Please design the die piece that cuts two closed slots between the blanks of a 1 mm mild steel strip, leaving a 20 mm carrier in the middle. Yearly need: 12.

Its seat is a through window, 25 mm along the strip, 84 across and 42 deep, with 1 mm corner radii. The top lies level with the die face. Measured across the strip from the seat's centre, the slots run from 10 to 36 mm on both sides; along the strip they are 13 mm wide and central. The punches are 0.015 mm smaller all round, with corner radii of about 1 mm, and enter by 1 mm. Allow 0.075 mm of cutting clearance a side.

The force is 2 x 78 x 1 x 300 = 47 kN. A hardened plate underneath has slug openings of 17 x 30 mm. The piece is knocked out for regrinding every 80,000 strokes or more, and shimmed back up.

Both openings are in one block, which fixes their spacing. The carrier's width is set by the two punches, as a pierced slot takes its punch's size. It is D2, milled, hardened to about 60 HRC and ground outside. The openings are wire-eroded after hardening, so they come out true, to 13.12 x 26.12 mm. Their corner radius is 1.06 mm, which carries the 0.075 mm clearance round the punch's corners as well.

This size holds for 6 mm from the top. Below that a sinker electrode widens each opening to 15 x 28 mm, so a slug that has passed the land falls freely. The plate underneath is wider again and leaves no ledge.

The bridge between the openings is still 18 mm wide there, and the outer walls 5 mm. On the plate the pressure is 47,000 / (24 x 83 - 2 x 17 x 30) = 48 MPa, little for hardened steel.

The block is 0.015 mm over its seat. Its 1.5 mm corner chamfers clear the seat's radii, and a small chamfer below starts it straight.

The model, in OpenSCAD:

```openscad
// Notching insert. x = 0 is the middle of the die set, so the seat's centre is at x = 40, y = 0; z = 0 is the underside.

$fn = 96;

PRESS = 0.015;
PITCH = 50;
GAP = 12;
CARRIER = 20;
X_PIERCE = 115;
X_NOTCH = X_PIERCE - 1.5 * PITCH;
CUT_GAP = 0.06;
LAND = 6;
PUNCH_R = 1;
NOTCH_W = GAP + 1;  // a closed slot, wider than the later cuts, so that they cross its edges
NOTCH_END = 36;
DIE_RELIEF = 1;
PLATE_EDGE = 1;
DIE_T = 42;
INSERT_WALL = 6;
INSERT_CORNER = 1.5;

eps = 0.01;

module notch() {
    translate([X_NOTCH - NOTCH_W / 2, CARRIER / 2])
        square([NOTCH_W, NOTCH_END - CARRIER / 2]);
}

// The notches on both sides of the strip's centre line, grown all round, with rounded corners.
module windows(depth, grow) {
    for (side = [0, 1])
        mirror([0, side, 0])
            translate([0, 0, -eps])
                linear_extrude(depth + eps)
                    offset(r = PUNCH_R + grow) offset(delta = -PUNCH_R) notch();
}

module insert_plan() {
    width = NOTCH_W + 2 * INSERT_WALL + PRESS;
    length = 2 * (NOTCH_END + INSERT_WALL) + PRESS;
    translate([X_NOTCH, 0])
        hull() {
            square([width - 2 * INSERT_CORNER, length], center = true);
            square([width, length - 2 * INSERT_CORNER], center = true);
        }
}

module insert_body(height) {
    lead = PLATE_EDGE / 2;  // leads it into its seat
    hull() {
        linear_extrude(height) offset(delta = -lead) insert_plan();
        translate([0, 0, lead]) linear_extrude(height - lead) insert_plan();
    }
}

difference() {
    insert_body(DIE_T);
    windows(DIE_T + eps, CUT_GAP);
    windows(DIE_T - LAND, DIE_RELIEF);
}
```
